A toy's sprung arm ends in a hollow shield with one 3 mm red lamp inside; we want its whole front to glow. Datum: toy centre on its back, X right, Y up, Z out, with the arm pushed in.

The panel drops from the front into a rebate whose ledge lies at Z 25.3. The rebate is bounded by radius 78.35 inside, Y 2.85, X 64.65, and an outer arc at radius 90.85 by the flat end, 91.05 in the middle and 91.95 at the tip. The surrounding rim ends at Z 26.5.

Two 2 × 6 mm thread-forming screws come from behind at (85.4, 10.5) and (73.0, 45.1), heads seated at Z 14. At the first, a tube of the arm's back ends at Z 16. At the second lies the lamp's circuit board, its top at Z 16, which also has to be held. The lamp's tip is at (76.2, 38.8, 21.2).

It gets slapped shut by hand and dropped. We need 200,000 a year.

The front has to pass light, hide the lamp and survive slaps, so it is moulded in milky, diffusing polycarbonate. The plate is 2 mm thick and stands 0.8 mm proud of the rim, with a 0.6 mm rounded edge for the hand. The diffusing material has to spread the light, but it can't make the single lamp do. That lamp's tip is 4.1 mm behind the plate: 10 mm to the side the plate would get only about 2% of the light straight above the lamp, and the flat end is 36 mm away, so a spot would glow and not the whole front.

The lamp board's designer is therefore asked for six flat wide-angle red LEDs, 0.8 mm tall, at 2 mA each. They stand about 10 mm apart along the shield and beside the bosses, the end ones within 7 mm of the flat end's corners and of the tip. They share one long board, 9 mm wide for the arm's cradle, with its top still at Z 16. They shine from 8.5 mm behind the plate, where the light of one falls to 1 / (1 + (x / 8.5)²)² at x mm to the side. With its neighbours' light added, the plate gets 1.4 times one LED's light straight above an LED, 1.2 times midway between two, and at its edges 0.3 times or more, a fifth of the brightest. So the whole front glows, though its edges are dimmer. Together the six draw the single lamp's 12 mA; at 12 mA each, the toy's four arms would take 0.24 A more, and its 0.75 A fuse has only 0.05 A to spare.

The arm's designer is asked to end the tube at the first screw at Z 15, under that board, and to leave out the two stops at the ends of the single lamp's board.

The plate follows the rebate with 0.15 mm of gap all round and rests on the ledge.

Two bosses, 4.6 mm across at the plate, run back to Z 16. Both land on the long lamp board, which lies on the arm's tubes. Tightening the screws therefore draws panel and arm together and clamps the board as well, with no extra fastener and no screw head in sight.

The pilots are 1.7 mm, a little wide for a 2 mm screw, to keep hoop stress in the polycarbonate low. The screws reach in 4 mm, from Z 16 to 20; less the 0.3 mm lead-in and a point of about 1.6 mm, some 2.1 mm of full thread bites. At 20 MPa, about half of polycarbonate's shear strength, that holds some 260 N a screw, while the 2 g panel pulls with 20 N in a drop at 1000 g. The plate stays closed above.

The part in CadQuery (millimetres):

```python
"""Right panel."""

import math
import cadquery as cq

DRAFT = 0.6  # degrees, on the bosses
LEAD_IN = 0.3  # at the mouth of a hole
SHIELD_R, SHIELD_END, SHIELD_KNEE = 76.2, 0.7, 62.5  # the shield's inner arc, its flat end (Y) and the flat at its tip (X)
PANEL_R, PANEL_INSET, PANEL_Z = (90.7, 90.9, 91.8), 2.3, 27.3
LEDGE_Z1 = 25.3
SMALL_BOSS = 4.6
SHIELD_SCREW, TIP_SCREW = (86, 7), (85.79, 31.68)  # radius and angle
PC_PILOT = 1.7
LAMP_T, SHIELD_LAMP_Z = 1, 15  # the long lamp board's thickness and underside


def polar(r, angle):
    return r * math.cos(math.radians(angle)), r * math.sin(math.radians(angle))


def slope(angle):
    return math.tan(math.radians(angle))


def turned(*points):
    """The (radius, z) outline revolved about Z."""
    return cq.Workplane("XZ").polyline(points).close().revolve(360, (0, 0), (0, 1))


SHIELD_SCREWS = [polar(*SHIELD_SCREW), polar(*TIP_SCREW)]

foot = SHIELD_LAMP_Z + LAMP_T
inner, end, knee = SHIELD_R + PANEL_INSET, SHIELD_END + PANEL_INSET, SHIELD_KNEE + PANEL_INSET

panel = (
    cq.Workplane("XY", origin=(0, 0, LEDGE_Z1))
    .moveTo(math.sqrt(inner**2 - end**2), end)
    .lineTo(math.sqrt(PANEL_R[0] ** 2 - end**2), end)
    .threePointArc(polar(PANEL_R[1], 24), (knee, math.sqrt(PANEL_R[2] ** 2 - knee**2)))
    .lineTo(knee, math.sqrt(inner**2 - knee**2))
    .threePointArc(polar(inner, 17), (math.sqrt(inner**2 - end**2), end))
    .close()
    .extrude(PANEL_Z - LEDGE_Z1)
)
panel = panel.edges("|Z").edges(">Y").fillet(3.3)  # tip
panel = panel.edges("|Z").edges(">X").fillet(0.8)  # corner at the flat end
panel = panel.faces(">Z").edges().fillet(0.6)

# Screw bosses; both clamp the lamp board
height = LEDGE_Z1 - foot
boss = turned(
    (0, foot),
    (SMALL_BOSS / 2 - height * slope(DRAFT), foot),
    (SMALL_BOSS / 2, LEDGE_Z1),
    (0, LEDGE_Z1),
)

# For a thread-forming screw, with a lead-in of 45 degrees
r = PC_PILOT / 2
pilot = turned(
    (0, foot - 0.05),
    (r + LEAD_IN, foot - 0.05),
    (r + LEAD_IN, foot),
    (r, foot + LEAD_IN),
    (r - (height - LEAD_IN) * slope(0.5), LEDGE_Z1),
    (0, LEDGE_Z1),
)

for x, y in SHIELD_SCREWS:
    panel = panel.union(boss.translate((x, y, 0))).cut(pilot.translate((x, y, 0)))

result = panel
```
